The tail fin of a small shark-shaped car lies across two upright plates, 3 mm thick with inner faces 55 mm apart, in facing slots 10.3 x 3.3 mm that rise 15 degrees toward the tail. Measured along this slope, the plates' rear edges come up to 9.2 mm behind the slots' middle, and nothing stands behind them. The fin should spread wider than the plates, but stay within 85 mm overall. A pupil may push down on it anywhere with 30 N, and it may carry a 15 g module. We build 4,000 cars a year for classrooms.

The fin has to pass between the plates and still spread wider than they are. So it is T-shaped: a 61 mm bar whose ends are the tabs, and behind the plates' rear edges two ears that reach out to 75.6 mm. The ears begin 10.6 mm behind the slots' middle, and the rounding of their inner corners begins at 9.6 mm, which leaves 0.4 mm to the plates.

It is cut by laser from 3 mm acrylic. Cast sheet sold as 3 mm can be over 3.3 mm thick, so it is bought gauged, 2.8 to 3.2 mm, which fits the 3.3 mm slots. The worst push is on the tip of an ear. With a sharp inner corner the ear could begin 1 mm further forward and be 8.7 mm deep, so 30 N at 10 mm would give 300 / (8.7 x 3² / 6) = 23 MPa, a third of what acrylic breaks at. But a crack would start in that corner. It can triple the stress, to 69 MPa, about what acrylic breaks at, which is not safe under 30 N. So the corner has a radius of 1 mm. The ear is then 7.7 mm deep and bears 300 / (7.7 x 3² / 6) = 26 MPa, and in the thinnest sheet 300 / (7.7 x 2.8² / 6) = 30 MPa; even if the rounded corner doubles that, 60 MPa is below breaking.

The ears' free corners are rounded, 1.5 mm in front and 3 mm behind, where hands touch them.

CAD program (CadQuery, mm):

```python
"""Wing."""

import cadquery as cq

SHEET, GAP, PLAY = 3, 55, 0.3
INNER, OUTER = GAP / 2, GAP / 2 + SHEET
CROSS_HALF = INNER - PLAY / 2
WING_SLOT = (77.7, 48.4, 15, 10)
WING_BACK, EAR_FRONT, EAR_HALF, EAR_RAKE = 18.3, 10.6, 37.8, 1
EAR_ROOT_R = 1  # against cracks; the rounding begins 0.4 behind the plates


def both_halves(half):
    """Corners of an outline that is symmetric about x = 0, from those of its +x half."""
    return [*half, *((-x, y, r) for x, y, r in reversed(half))]


def tab(middle, length, root, radius=0):
    """Corners of a tab that ends flush with a side plate's outer face."""
    start, end = middle - length / 2, middle + length / 2
    return [(root, start, radius), (OUTER, start, 0), (OUTER, end, 0), (root, end, radius)]


ear = [(CROSS_HALF, EAR_FRONT, EAR_ROOT_R), (EAR_HALF, EAR_FRONT, 1.5), (EAR_HALF - EAR_RAKE, WING_BACK, 3)]
half = [*tab(0, WING_SLOT[3], CROSS_HALF)[1:], *ear]
corners = both_halves(half)

wing = (
    cq.Workplane("XY")
    .workplane(offset=-SHEET / 2)
    .polyline([(x, y) for x, y, _ in corners])
    .close()
    .extrude(SHEET)
)
for x, y, radius in corners:
    if radius:
        wing = wing.edges(cq.selectors.NearestToPointSelector((x, y, 0))).fillet(radius)

result = wing
```
